Each pole of a 38 kV breaker rests its lower end on a porcelain post. We need the piece between the post's top and the pole's copper terminal bar; it is live.

Datum: the bar's rear face, and the height of the post's top.
- Post: axis 35 mm in front of the datum, level seat 120 mm across, M16 thread in its middle.
- Terminal bar: 70 mm wide, lower edge 30 mm up, two M10 threads 105 mm up and 20 mm either side of centre.
- A round copper arm, 55 mm across, leaves the bar's rear face 60 mm up and carries 2000 A. Its insulating sleeve, 66 mm across, begins 17 mm behind the datum.

Fired posts and cast poles differ, so allow 3 mm each way, up and sideways. The pole weighs about 60 kg. Three per breaker, 450 a year.

The post's top is level and the bar's face upright, so the piece is an angle. It closes round an arm that carries 2000 A alternating current. In steel that ring would heat up, so I use aluminium 6061-T6.

At 450 a year a bought angle section, sawn to size and drilled, needs no tooling. The piece is 90 mm wide. Its legs are 12 mm thick, which leaves 5 mm to the arm's sleeve.

The scatter is taken up in the holes. The foot has a 22 mm hole for the M16 bolt, and the upright has slots for the M10 bolts with 3 mm of travel each way. The arm passes through a milled 63 mm opening.

The pole's 600 N acts about 41 mm from the post's axis. Across the foot's hole that is 25 N m on 68 x 12²/6 = 1632 mm³, less 37 mm³ for the rounded edges, or 16 MPa. The upright is weaker beside the arm's opening, where 27 mm of its width is left, or 648 - 37 = 611 mm³. If the pole has to hold that moment instead of the post, it makes 41 MPa there, against a yield of about 240 MPa. Every outer edge is rounded by 3 mm, since sharp live edges raise the field. Rounding only the corners of the L section would leave the edges around the two sawn ends sharp, so a rounding cutter goes round those too.

The model, in OpenSCAD:

```openscad
// Post bracket. Bolted to the terminal bar, it carries the pole's lower end on the post; its slots and wide holes take up what their places differ by
// Drawn in the breaker's coordinates: the bar's rear face is y = 590, the post's top z = 630, and y runs to the rear

$fn = 96;

HANDS = [1, -1];
CLEAR_10 = 11;
DECK = 210;
ARM_Z = 690;
ARM_Y = 590;
POST_Y = 555;
POST_HEIGHT = 420;
POST_BRACKET_T = 12;
POST_BOLTS = [for (hand = HANDS) [hand * 20, 735]];
POST_PLAY = 3;

width = 90;
edge_r = 3;
bend_r = 6;
eps = 0.1;

top = DECK + POST_HEIGHT;
t = POST_BRACKET_T;
crown = POST_BOLTS[0][1] + 18;
back = POST_Y - 36;

// A bar as wide as the bracket, with all its edges rounded; the (y, z) points lie edge_r inside its faces
module rounded_bar(points) {
    hull()
        for (hand = HANDS, p = points)
            translate([hand * (width / 2 - edge_r), p[0], p[1]])
                sphere(r = edge_r, $fn = 48);
}

// A point (y, z) of the inside bend, edge_r within the metal: from the foot at 0 degrees to the upright at 90
function bend(a) = [
    ARM_Y - bend_r + (bend_r + edge_r) * sin(a),
    top + t + bend_r - (bend_r + edge_r) * cos(a)
];

// The angle before it is drilled: foot, upright and the bend between them, rounded at the sawn ends too
module blank() {
    front = back + edge_r;
    rear = ARM_Y + t - edge_r;
    low = top + edge_r;
    high = crown - edge_r;
    inner = [ARM_Y + edge_r, top + t - edge_r];

    rounded_bar([[front, low], [rear, low], [rear, inner[1]], [front, inner[1]]]);
    rounded_bar([[inner[0], low], [rear, low], [rear, high], [inner[0], high]]);
    for (a = [0:10:80])
        rounded_bar([inner, bend(a), bend(a + 10)]);
}

// Cuts an (x, z) shape through the upright
module through_upright() {
    translate([0, ARM_Y + t + eps, 0])
        rotate([90, 0, 0])
            linear_extrude(t + 2 * eps) children();
}

module slot(width, a, b) {
    hull()
        for (p = [a, b])
            translate(p) circle(d = width);
}

difference() {
    blank();

    translate([0, POST_Y, top - eps])
        cylinder(d = 16 + 2 * POST_PLAY, h = t + 2 * eps);

    through_upright() {
        translate([0, ARM_Z]) circle(d = 57 + 2 * POST_PLAY);
        for (p = POST_BOLTS)
            slot(CLEAR_10, p - [0, POST_PLAY], p + [0, POST_PLAY]);
    }
}
```
